Between the two plates of a fork, 50 mm high and 65 mm apart, a block has to join them by welding and take the end of a levelling rod with an M24 × 2 thread. Turning the rod adjusts the arm's level, after which a lock nut is tightened against the block's outer face. The rod pulls with up to 8.5 kN and pushes with 6 kN along its axis; one block goes into each of 60 balancers a year.

The gap and the plates' height give two sides of the block, so it can be sawn from 50 × 25 mm flat bar at 65 mm and needs no other shaping. S355 matches the plates for welding.

The 25 mm thickness gives the rod about one diameter of thread, some twelve turns. The block is also a beam between the plates. At the thread, 26 mm of its height is left, and 8.5 kN over the 65 mm span gives about 51 MPa.

The M24 × 2 thread goes right through, so the rod can be screwed in as far as the level asks. It is tapped after welding, when the heat can no longer pull it out of shape.

CAD program (build123d, mm):

```python
"""Fine fork block."""

from collections import namedtuple
from build123d import *

Thread = namedtuple("Thread", "d pitch core clear", defaults=[None])  # major diameter, pitch, tap drill, clearance hole
M24X2 = Thread(24, 2, 22)
WELD_PLAY = 0.5  # beside a face that is welded, rolled or laser cut
Ring = namedtuple("Ring", "bore od width")
FORK_BEARING = Ring(25, 32, 12)
HANGING = (Align.CENTER, Align.CENTER, Align.MAX)
HEAD_GAP = 130
LONG_SPACER = 20
FORK_T = FORK_BEARING.width
FORK_H = 50
FORK_BLOCK_T = 25
FORK_GAP = HEAD_GAP - 2 * (LONG_SPACER + WELD_PLAY + FORK_T)


def drilled(d, depth):
    Cylinder(d / 2, depth, align=HANGING, mode=Mode.SUBTRACT)


size = M24X2

with BuildPart() as block:
    Box(FORK_H, FORK_GAP, FORK_BLOCK_T, align=HANGING)
    drilled(size.d, FORK_BLOCK_T)

result = block.part
```
